This is the body of a paint hopper on a mobile sprayer: bottom and two sides. Flat plates close its ends.

It must hold 130 L of water-based putty, at 1.6 kg/L, with about 60 mm of freeboard, and drain to one outlet. Datum is the outlet's axis and the outlet's joint face at the underside.

- End plates: inner faces 208 mm ahead of the axis and 248 mm behind it.
- Top edge: 577 mm above the datum.
- Frame rails: 650 mm apart, centred on the axis. Four brackets carry the hopper on them and meet its sides from 280 to 322 mm up.
- Outlet pipe: 35 mm bore.
- Return pipe: 21.3 mm outside, upright, 150 mm behind the axis and 200 mm to its left, looking forward. It passes through the bottom and is welded in.

It is washed out with water every day. 100 a year.

One folded sheet gives the bottom and both sides without a weld between them. I use 304 stainless, 2 mm thick, because putty and wash water would rust plain steel wherever a coating is scratched.

The sides stand 640 mm apart outside, 5 mm clear of each rail. They run upright from 150 mm above the outlet, so the brackets meet a flat wall. Below that the bottom slopes at 29° to a flat strip 100 mm wide, which holds the outlet. The section gives 130 L with about 60 mm left above the paint. The strip itself has no fall along its length, so the last putty there must be scraped to the outlet.

Four bends on the brake form it, with a 2 mm inner radius. The outlet hole is 35 mm. The return pipe meets the slope upright, so its hole is a slot 26.3 mm long and 22 mm wide. Pipe of this size may measure 0.4 mm over, and a slot cut to the nominal size, 25.5 mm by 21.3 mm, would not let it in. This one leaves the thickest pipe 0.3 mm of play; the weld fills the gap.

The model, in FreeCAD:

```python
"""Hopper trough. x runs to the rear, z up; the outlet's axis is at x = 830, y = 0, and its joint face at z = 850."""

import math
import FreeCAD as App
import Part
from FreeCAD import Vector

HOPPER_X, HOPPER_Y, HOPPER_Z, TROUGH_Y, HOPPER_T = (620, 1080), 320, (850, 1000, 1427), 50, 2  # 130 L with 64 of freeboard
RETURN_AT = (980, -200)
PIPE_D, PIPE_PLAY = 21.3, 0.7  # the pipe may measure 0.4 over
OUTLET_X = 830
FERRULE_BORE = 35
X = Vector(1, 0, 0)
Z = Vector(0, 0, 1)


def outline(corners):
    """A polygon with rounded corners; each corner is a point and its own radius."""
    bends = []
    points = [point for point, radius in corners]
    for before, (point, radius), after in zip(points[-1:] + points[:-1], corners, points[1:] + points[:1]):
        if not radius:
            bends.append((point,))
            continue
        a, b = (before - point).normalize(), (after - point).normalize()
        half = a.getAngle(b) / 2
        start, end = point + a * (radius / math.tan(half)), point + b * (radius / math.tan(half))
        middle = point + (a + b).normalize() * (radius / math.sin(half) - radius)
        bends.append((start, middle, end))
    edges = []
    for bend, following in zip(bends, bends[1:] + bends[:1]):
        if len(bend) == 3:
            edges.append(Part.Arc(*bend).toShape())
        edges.append(Part.LineSegment(bend[-1], following[0]).toShape())
    return Part.Face(Part.Wire(edges))


def strip(points, t, x):
    """The section of folded sheet: the points trace one face, the metal lies to their left."""
    r, points = t, [Vector(x, *p) for p in points]
    lefts = [X.cross(b - a).normalize() for a, b in zip(points, points[1:])]
    this, other = [], []
    for point, a, b in zip(points, lefts[:1] + lefts, lefts + lefts[-1:]):
        turn, moved = a.cross(b).x, point + (a + b) * (t / (1 + a.dot(b)))
        radii = (0, 0) if abs(turn) < 1e-9 else (r + t, r) if turn > 0 else (r, r + t)
        this.append((point, radii[0]))
        other.append((moved, radii[1]))
    return outline(this + other[::-1])


def hopper_section():
    low, knee, rim = HOPPER_Z
    near = [(-HOPPER_Y, rim), (-HOPPER_Y, knee), (-TROUGH_Y, low)]
    return near + [(-y, z) for y, z in near[::-1]]


def slot(center, along, normal, length, width, depth):
    """A slot through the sheet, cut to the given depth on both sides of its center."""
    side = normal.cross(along) * (width / 2)
    a = center - normal * depth - along * ((length - width) / 2)
    b = center - normal * depth + along * ((length - width) / 2)
    wire = Part.Wire([
        Part.LineSegment(a + side, b + side).toShape(),
        Part.Arc(b + side, b + along * (width / 2), b - side).toShape(),
        Part.LineSegment(b - side, a - side).toShape(),
        Part.Arc(a - side, a - along * (width / 2), a + side).toShape(),
    ])
    return Part.Face(wire).extrude(normal * (2 * depth))


def make_hopper_trough():
    slope = math.atan2(HOPPER_Z[1] - HOPPER_Z[0], HOPPER_Y - TROUGH_Y)
    sin, cos, tan, hole = math.sin(slope), math.cos(slope), math.tan(slope), PIPE_D + PIPE_PLAY
    crossing = Vector(*RETURN_AT, HOPPER_Z[0] - (RETURN_AT[1] + TROUGH_Y) * tan + HOPPER_T / 2 / cos)
    section = strip(hopper_section(), HOPPER_T, HOPPER_X[0] + HOPPER_T)
    trough = section.extrude(X * (HOPPER_X[1] - HOPPER_X[0] - 2 * HOPPER_T))
    trough = trough.cut(Part.makeCylinder(FERRULE_BORE / 2, HOPPER_T, Vector(OUTLET_X, 0, HOPPER_Z[0]), Z))
    # the return pipe stands upright in the slope
    return trough.cut(slot(crossing, Vector(0, cos, -sin), Vector(0, sin, cos), hole / cos + HOPPER_T * tan, hole, HOPPER_T))


result = make_hopper_trough()
Part.show(result)
```
